The tool drive of a surgical arm hangs from a disc at the front of its upper bar. This piece ends the bar and holds that disc. Positions run back from the disc's pivot.

- Disc: 80 mm across and 14 mm thick. It turns on a 15 mm trunnion, 50 mm long, in two flanged bushes, 17 mm outside, fitted from between the sides. Their flanges, 20 mm across and 0.96 mm thick, lie between the disc and the sides.
- With the instrument off, the disc must not swing under the drive's weight: 0.5 N m upright, and 1.1 N m with the tool leaning 30° forward, as far as it goes. A friction pad, 11.8 × 12 mm, bears on its rim from behind, pushed with 129 N by a spring 11.5 mm across and 16 mm long when fitted.
- Bar tube: 50 × 50 × 1.5 mm, starting at 52.3 mm, with a 5 mm dowel, 12 mm long, from below at 67 mm.
- Cable clip: M3, on the far side, 44 mm back and 14 mm below the axis.
- Load: 36 N at the pivot.
- Ten a year.

The pad, its spring and the tube joint compete for the same 40 mm of length, so the pad's bore runs back inside the spigot that enters the tube.

The disc turns in a 16 mm slot that ends 44 mm from the pivot, 4 mm clear of its rim. From there a 12 mm bore goes on to 68 mm, exactly pad plus fitted spring behind the 40 mm rim. The spigot stays solid to 71 mm, so 3 mm of metal backs the spring; past that it is slotted to save weight. With a friction coefficient near 0.33, 129 N on a 40 mm radius holds 1.7 N m. The drive weighs about 8.1 N, centred 60 mm behind the tool's axis and 155 mm below the pivot; at 30° forward that is 8.1 × (0.060 × cos 30° + 0.155 × sin 30°), or about 1.1 N m, so the pad holds 1.5 times the need. That coefficient is to be tested, and must reach 0.22.

The dowel hole stops 4 mm short of the pad's bore. The spigot is 46.7 mm square, leaving 0.15 mm of glue on each side. Extruded tube varies by more than that inside, so the spigot is milled to suit its batch of tube. Milled from 7075-T6, the front is rounded about the pivot and as wide as the tube.

The part in build123d (millimetres):

```python
"""Bar tip."""

import math
from build123d import *

DEPTH = 50  # of every link and bar
NARROW = 14
OUTER = 50
SHIM = 1
CORNER = 5  # inside corners of the forks
LEAD, SMALL_LEAD = 0.5, 0.3  # lead-in chamfers
TIGHT = -0.02
BOND = 0.3
TIP_SLOT = 44
TIP_END = 52
TUBE_WALL = 1.5
SPIGOT = 30
SPIGOT_PIN = 15
TIP_CLIP = (44, -14)  # cable clip on the far side of the upper bar's tip
PAD, PAD_HOLE, PAD_WALL = (11.8, 12), 12, 3  # diameter and length; its hole; left behind that hole
PAD_SPRING = (1.8, 11.5, 5, 21.5, 16)  # wire, outside, active coils, free and fitted length: 129 N
HEAD_D = 17
DISC_D = 80
THREAD = {2: 0.4, 2.5: 0.45, 3: 0.5, 4: 0.7, 5: 0.8, 6: 1, 8: 1.25}  # metric coarse pitches
CUT = Mode.SUBTRACT


def frame(origin, z_dir, x_dir=None):
    return Location(Plane(origin, x_dir=x_dir, z_dir=z_dir))


def from_below(points, z):
    return [Location((x, y, z), (180, 0, 0)) for x, y in points]


def section(points):
    """Half of a turned piece, from (radius, z) corners."""
    with BuildSketch(Plane.XZ) as half:
        Polygon(*points, align=None)
    return half.sketch


def hole(*steps, point=False):
    """A stepped hole from z = 0 down. A step is (diameter, depth) or (diameter, depth, lead-in)."""
    corners, top = [(0, 0)], 0
    for d, depth, *lead in steps:
        corners += [(d / 2 + lead[0], -top), (d / 2, -top - lead[0])] if lead else [(d / 2, -top)]
        corners.append((d / 2, -depth))
        top = depth
    corners.append((0, -top - (d / 2 * math.tan(math.radians(20)) if point else 0)))
    with BuildPart() as bore:
        revolve(section(corners), Axis.Z)
    return bore.part


def tapped(m, depth):
    return hole((m, depth), (m - THREAD[m], depth + 3 * THREAD[m]), point=True)


def dowel_hole(d, depth, fit):
    return hole((d + fit, depth, SMALL_LEAD), (d - 0.2, depth + 1), point=True)


def seat(width, d, recess=None):
    """A bore through a link, with a lead-in on each face, behind a recess (diameter, depth) if it has one."""
    top, r = width / 2, d / 2
    mouth = [(recess[0] / 2, top), (recess[0] / 2, top - recess[1])] if recess else []
    top -= recess[1] if recess else 0
    half = [(0, width / 2), *mouth, (r + SMALL_LEAD, top), (r, top - SMALL_LEAD)]
    with BuildPart() as bore:
        revolve(section(half + [(x, -z) for x, z in reversed(half)]), Axis.Z)
    return bore.part


def link_blank(start, end, width):
    """A round-ended bar along X between two pivots, with a lead-in round both faces."""
    with BuildPart() as blank:
        with BuildSketch(), Locations(((start + end) / 2, 0)):
            SlotCenterToCenter(end - start, DEPTH)
        extrude(amount=width / 2, both=True)
        chamfer([*blank.edges().group_by(Axis.Z)[0], *blank.edges().group_by(Axis.Z)[-1]], LEAD)
    return blank.part


def slot(start, end, width):
    """A slot through the depth of a link."""
    with BuildPart() as gap:
        with BuildSketch(Plane.XZ), Locations(((start + end) / 2, 0)):
            RectangleRounded(end - start, width, CORNER)
        extrude(amount=DEPTH, both=True)
    return gap.part


def pocket(x0, x1, y0, y1, z0, z1, radius=6):
    with BuildPart() as room:
        with BuildSketch(Plane.XY.offset(z0)), Locations(((x0 + x1) / 2, (y0 + y1) / 2)):
            RectangleRounded(abs(x1 - x0), abs(y1 - y0), radius)
        extrude(amount=z1 - z0)
    return room.part


FREE = DEPTH  # how far a slot runs out past a pivot


def bar_end(length, solid=4):
    """Blank of a bar's end: round about its pivot, with a spigot for the tube, which is hollow but for this much."""
    size = DEPTH - 2 * TUBE_WALL - BOND
    with BuildPart() as end:
        add(link_blank(0, length + DEPTH, OUTER))
        split(bisect_by=Plane.YZ.offset(length), keep=Keep.BOTTOM)
        with BuildSketch() as plan:
            with Locations((length + SPIGOT / 2, 0)):
                Rectangle(SPIGOT, size)
            chamfer(plan.vertices().group_by(Axis.X)[-1], 1)
        extrude(amount=size / 2, both=True)
        add(pocket(length + solid, length + SPIGOT + 20, -16, 16, -size / 2, size / 2, 11), mode=CUT)
    return end.part


def bar_tip(deep, inside, solid=4):
    """X runs from the tool's pivot back; -Y is the underside."""
    with BuildPart() as tip:
        add(bar_end(TIP_END, solid))
        add(slot(-FREE, deep, inside + 2 * SHIM), mode=CUT)
        add(seat(OUTER, HEAD_D), mode=CUT)
    return tip.part


PAD_FLOOR = DISC_D / 2 + PAD[1] + PAD_SPRING[4]


def under(xs, y, z):
    """Places on the underside, facing down."""
    return [frame((x, y, z), (0, -1, 0)) for x in xs]


with BuildPart() as tip:
    add(bar_tip(TIP_SLOT, NARROW, PAD_FLOOR + PAD_WALL - TIP_END))
    with Locations(under([TIP_END + SPIGOT_PIN], -DEPTH / 2, 0)):
        add(dowel_hole(5, 13, TIGHT), mode=CUT)
    with Locations(frame((0, 0, 0), (-1, 0, 0))):
        add(hole((PAD_HOLE, PAD_FLOOR)), mode=CUT)
    with Locations(from_below([TIP_CLIP], -OUTER / 2)):
        add(tapped(3, 7), mode=CUT)

result = tip.part
```
